A drone motor's shaft runs in two ball bearings, 12 × 24 × 6 mm. A screw in the shaft's end clamps both inner rings against a shoulder of the rotor. Something must carry that clamping force from one inner ring to the other, or it would go through the balls.

- Shaft: 12.006 mm over the bearing seats.
- Facing sides of the bearings: 24 mm apart.
- Inner rings: 15.8 mm across at their faces. Nothing may touch the seals or outer rings.
- The upper outer ring floats on a spring washer, so small errors of length do no harm.
- Clamping force: about 4 kN, from an M5 screw.
- It turns with the shaft at up to 4,000 rpm.
- Yearly need: 4,000.

A plain sleeve, 24 mm long, fills the gap between the inner rings and carries the clamping force.

Its outside is 15 mm, so it stays inside the 15.8 mm faces of the inner rings and clear of the seals. The bore is 12.2 mm, which slides over the shaft without rubbing. The remaining section is 60 mm², so 4 kN presses it at 67 MPa. Aluminium 6061-T6 bears that easily and keeps the rotor light.

It is faced, turned, drilled and parted off in one chucking. Because the upper bearing floats, the length needs no grinding or matching to the housing.

The part in CadQuery (millimetres):

```python
"""Bearing spacer. Lies between the inner rings, so that the retainer screw does not clamp through the balls."""

import cadquery as cq

SHAFT_D = 12
BEARING_W = 6
BEARING_Z = (34, 64)
BEARING_SPACER = (15, SHAFT_D + 0.2, BEARING_Z[1] - BEARING_Z[0] - BEARING_W)


def make_plain_ring(d, bore, width):
    """A washer, gasket or sleeve."""
    return cq.Workplane("XY").circle(d / 2).circle(bore / 2).extrude(width)


result = make_plain_ring(*BEARING_SPACER)
```
